Each side of a bedside table stands on a steel frame with two legs. This bar ties the legs together near the floor.

- The legs are 60 x 20 mm tube with a 1.5 mm wall. Their 60 mm faces look at each other and spread downwards, each 10 degrees from the frame's centre line.
- At the bar's mid-height the legs' facing sides are 412 mm apart.
- The bar's long edges must be flush with the legs' edges, 60 mm apart.
- Under the worst load on one foot, the legs pull on the bar with about 180 N. A kick on one foot can pass 100 N sideways along it to the other leg.
- The frame leans 16 degrees, so one long edge of the bar lies lowest. The joined frame is washed before coating, and no water may stay inside.
- 4,000 a year, for indoor use.

The legs' own tube, laid flat, gives flush edges without another stock size: 60 x 20 x 1.5 mm in weldable S235 steel. Its strength is ample. Even if the 100 N acted over the full 412 mm, the bending stress would be 41,200 over 3,080 mm³, or 13 N/mm²; the 180 N pull adds under 1.

Both ends are mitre sawn at 10 degrees to meet the spreading legs. The bar is 412 mm long at mid-height and about 3.5 mm longer along its underside. The cuts are plane, so a saw does them in one stroke each, and they lie flat on the legs' faces. Only at the bar's two narrow sides does the gap widen, to 3 mm at the outside, because the legs' corners have a 3 mm radius; the weld must fill it there.

Welding closes the ends. Two 4 mm holes in the underside, 190 mm either side of the middle and 6 mm from the low edge, drain the wash water and let hot air out during coating. They are drilled in a jig before welding.

CAD program (FreeCAD, mm):

```python
"""Crossbar."""

from math import cos, radians, tan
import FreeCAD as App
import Part
from FreeCAD import Vector

BOTH = (-1, 1)
TUBE_W, TUBE_H, TUBE_WALL, TUBE_R = 20, 60, 1.5, 3
SPLAY, LEAN = 10, 16  # the legs in their frame; the frame outward
FOOT_X = 229
FOOT_H = 9
BAR_Z = 79
VENT, VENTS = 4, [(s * 190, 24, -TUBE_W / 2) for s in BOTH]  # they drain the crossbar along its low edge
SPREAD = tan(radians(SPLAY)) / cos(radians(LEAN))
BAR_L = 2 * (FOOT_X - (BAR_Z - FOOT_H) * SPREAD) - TUBE_W / cos(radians(SPLAY))


def rounded_bar(w, h, r):
    box = Part.makeBox(2 * BAR_L, h, w, Vector(-BAR_L, -h / 2, -w / 2))
    long_edges = [e for e in box.Edges if abs(e.tangentAt(e.FirstParameter).x) > 0.99]
    return box.makeFillet(r, long_edges)


tube = rounded_bar(TUBE_W, TUBE_H, TUBE_R).cut(
    rounded_bar(TUBE_W - 2 * TUBE_WALL, TUBE_H - 2 * TUBE_WALL, TUBE_R - TUBE_WALL)
)

# the ends lean with the legs, so the bar is longest along its underside
skew = TUBE_W * tan(radians(SPLAY))
outline = Part.makePolygon([
    Vector(-BAR_L / 2 - skew, -TUBE_H, -TUBE_W),
    Vector(BAR_L / 2 + skew, -TUBE_H, -TUBE_W),
    Vector(BAR_L / 2 - skew, -TUBE_H, TUBE_W),
    Vector(-BAR_L / 2 + skew, -TUBE_H, TUBE_W),
    Vector(-BAR_L / 2 - skew, -TUBE_H, -TUBE_W),
])
between_legs = Part.Face(outline).extrude(Vector(0, 2 * TUBE_H, 0))

vents = [
    Part.makeCylinder(VENT / 2, 4 * TUBE_WALL, Vector(x, y, z - 2 * TUBE_WALL))
    for x, y, z in VENTS
]

result = tube.common(between_legs).cut(vents)
Part.show(result)
```
